This cross frame stands in a drone's pod just ahead of the batteries, and 120 are needed a year. Heights z are from the ground and x from the centreline; y runs aft from midway between the lift rotors. At its station, y -381, the pod is about 144 mm wide inside, widest at z 202, with its belly at z 124 and a hatch above. Behind the frame, a 3 mm battery tray with its underside at z 154 needs its front end carried. Two packs of 1.8 kg press forward through a pad 110 wide, from z 157 to 177, with 106 N in a 3 g landing. A 22 × 18 mm airspeed sensor is taped to the front face at z 184, and its flat lead, 5 mm wide, runs aft at z 141. A strip 12 wide and 6 high runs along the belly's centreline. Hands must reach in from above.

A flat frame bonded round its edge to the pod suits laser-cut birch plywood, 3 mm thick. The outline follows the inside of the pod up to z 222 and stops there. Between the two sides an 80 mm wide opening goes down to z 205, which leaves hands free under the hatch and keeps solid wood behind both pad and sensor.

The pad's 106 N bends the frame over its 144 mm width with about 2.4 N m. At the centre roughly 67 mm of height remains, a section modulus of 100 mm³, so the stress is about 24 MPa before the tray helps. Thin three-ply birch bears about 60 MPa along its face grain but only about 10 MPa across it, so the frame holds only if it is cut with the face grain running from side to side.

Two slots, 16 mm long and 30 mm each side of the centre, take tabs on the tray and set its height. At the bottom, a notch clears the belly strip, and a 30 × 8 mm slot above it passes the sensor's lead.

CAD program (build123d, mm):

```python
"""Battery frame, drawn flat: the last sketch's y is the height z from the ground, and its thickness runs forward from the rear face."""

import math
from bisect import bisect
from functools import cache
from itertools import accumulate
from build123d import *

PLY = 3
SLOT_PLAY = 0.15
SKIRT = 6  # a pattern runs on this far below its parting
DRAFT = math.tan(math.radians(3))  # each shell leans away from its parting, so that it leaves its pattern
POD_WALL = 1.2
POD = [  # y, half width, belly, crown, widest line, fullness below and above it
    (-552, 9, 175, 193, 184, 2, 2), (-535, 21, 162, 212, 187, 2, 2), (-505, 37, 146, 236, 191, 2.1, 2.1),
    (-460, 54, 133, 260, 196, 2.3, 2.2), (-390, 72, 123, 282, 202, 2.6, 2.4), (-290, 84, 121, 295, 205, 2.8, 2.7),
    (-180, 90, 121, 300, 205, 2.8, 3.3), (-80, 90, 121, 301, 205, 2.8, 4.6), (10, 90, 121, 297, 205, 2.8, 4.8),
    (100, 90, 121, 284, 205, 2.8, 4), (220, 71, 139, 260, 203, 2.5, 2.9), (300, 49, 156, 244, 202, 2.2, 2.3),
    (358, 29, 173, 231, 202, 2, 2)]
NOSE_Y, TAIL_END_Y = POD[0][0], POD[-1][0]
BATTERY_FRAME_Y = -381
TRAY_Z = 154
TAB = 16
DECK_TAB_X = 30
BATTEN = (12, 6)  # rigid foam behind the shells' seam, which laps each half by 6
KEEL_RUN = 141


def between(rows, at):
    """The row at a place between the given ones, on curves that never overshoot them."""
    k = min(max(bisect([r[0] for r in rows], at) - 1, 0), len(rows) - 2)
    step = rows[k + 1][0] - rows[k][0]
    t, values = (at - rows[k][0]) / step, []
    for i in range(1, len(rows[0])):
        rates = [(b[i] - a[i]) / (b[0] - a[0]) for a, b in zip(rows, rows[1:])]
        pairs = (rates[max(k - 1, 0)], rates[k]), (rates[k], rates[min(k + 1, len(rates) - 1)])
        p, q = (2 * a * b / (a + b) if a * b > 0 else 0 for a, b in pairs)
        if not 0 <= t <= 1:
            values.append(rows[k][i] + rates[k] * step * t)
            continue
        values.append((1 + 2 * t) * (1 - t) ** 2 * rows[k][i] + t * t * (3 - 2 * t) * rows[k + 1][i] + step * t * (1 - t) * ((1 - t) * p - t * q))
    return values


def stations(rows, longest):
    """The rows' places, with more between them where they lie far apart."""
    places = [rows[0][0]]
    for a, b in zip(rows, rows[1:]):
        count = math.ceil((b[0] - a[0]) / longest)
        places += [a[0] + (b[0] - a[0]) * (i + 1) / count for i in range(count)]
    return places


def inset_by(rows, at, wall):
    """How far each size of a row moves in for that wall: further where the outline slopes."""
    return [wall * math.hypot(1, (b - a) / 2) for a, b in zip(between(rows, at - 1), between(rows, at + 1))]


def quarter(depth, half, fullness, start, count=9):
    """Evenly spaced points (height, across) on a quarter section with draft, from the height start up to its crown."""
    fine = [(start, half - DRAFT * start)] if start < 0 else []
    for k in range(201):
        turn = k * math.pi / 400
        height = depth * math.sin(turn) ** (2 / fullness)
        fine.append((height, (half - DRAFT * height) * (math.cos(turn) ** (2 / fullness) if k < 200 else 0)))
    run = [0, *accumulate(math.dist(a, b) for a, b in zip(fine, fine[1:]))]
    points = []
    for k in range(count):
        i = bisect(run, s := run[-1] * k / count) - 1
        points.append(tuple(a + (b - a) * (s - run[i]) / (run[i + 1] - run[i]) for a, b in zip(fine[i], fine[i + 1])))
    return [*points, fine[-1]]


def arch(points):
    """A closed section: a smooth curve through the points, and its chord."""
    curve = Edge.make_spline([Vector(p) for p in points], parameters=list(range(len(points))))
    return Wire([curve, Edge.make_line(points[-1], points[0])])


def pod_points(y, wall, start=-SKIRT):
    """(x, z) round the left side of the pod, from the belly to the crown."""
    half, belly, crown, mid, below, above = between(POD, y)
    in_half, in_belly, in_crown = inset_by(POD, y, wall)[:3]
    lower = quarter(half - in_half, mid - belly - in_belly, below, start)
    upper = quarter(half - in_half, crown - mid - in_crown, above, start)
    return [(x, mid - v) for x, v in lower] + [(x, mid + v) for x, v in upper[-2::-1]]


def pod_height(x, y, wall=0.0, up=True):
    """Height of the pod's crown or belly at a place in plan."""
    half, belly, crown, mid, below, above = between(POD, y)
    in_half, in_belly, in_crown = inset_by(POD, y, wall)[:3]
    rise, fullness = (crown - mid - in_crown, above) if up else (mid - belly - in_belly, below)
    height = (rise - DRAFT * abs(x)) * (1 - (abs(x) / (half - in_half)) ** fullness) ** (1 / fullness)
    return mid + height if up else mid - height


@cache
def pod_side(wall):
    """The pod's left side, so far inside its skin. It runs on past nose and firewall."""
    places = [NOSE_Y - 3, *stations(POD, 31)[1:-1], TAIL_END_Y + 8]
    return Solid.make_loft([arch([(x, y, z) for x, z in pod_points(y, wall)]) for y in places])


def slot(length, upright=False):
    """The slot for a plywood tab."""
    size = (length + SLOT_PLAY, PLY + SLOT_PLAY)
    return Face.make_rect(*(size[::-1] if upright else size))


def cut_at(body, plane):
    """A body's section, in the plane's own coordinates."""
    return plane.to_local_coords(body.intersect(Face.make_rect(1400, 1400, plane)).faces()[0])


def pod_outline(y, wall=POD_WALL + 0.02):
    """The pod's section at y, so far inside its skin."""
    with BuildSketch() as outline:
        add(cut_at(pod_side(wall), Plane.XZ.offset(-y)))
        split(bisect_by=Plane.YZ)
        mirror(about=Plane.YZ)
    return outline.sketch


def open_frame(y, top, half_gap, sill):
    """A frame under a hatch: cut off at top, and open down to its sill."""
    with BuildSketch() as frame:
        add(pod_outline(y))
        with Locations((0, top + 50)):
            Rectangle(200, 100, mode=Mode.SUBTRACT)
        with Locations((0, sill + 50)):
            RectangleRounded(2 * half_gap, 100, 8, mode=Mode.SUBTRACT)
    return frame.sketch


def deck_slots(z):
    with BuildSketch() as slots:
        with Locations((-DECK_TAB_X, z + PLY / 2), (DECK_TAB_X, z + PLY / 2)):
            add(slot(TAB))
    return slots.sketch


def keel_holes(y):
    """A notch for the front batten, and over it a slot for the airspeed sensor's lead."""
    with BuildSketch() as holes:
        with Locations((0, pod_height(BATTEN[0] / 2, y, POD_WALL, up=False))):
            Rectangle(BATTEN[0] + SLOT_PLAY, 2 * BATTEN[1] + 0.6)
        with Locations((0, KEEL_RUN)):
            SlotOverall(30, 8)
    return holes.sketch


with BuildPart() as frame:
    with BuildSketch():
        add(open_frame(BATTERY_FRAME_Y, 222, 40, 205))
        add([deck_slots(TRAY_Z), keel_holes(BATTERY_FRAME_Y)], mode=Mode.SUBTRACT)
    extrude(amount=PLY)

result = frame.part
```
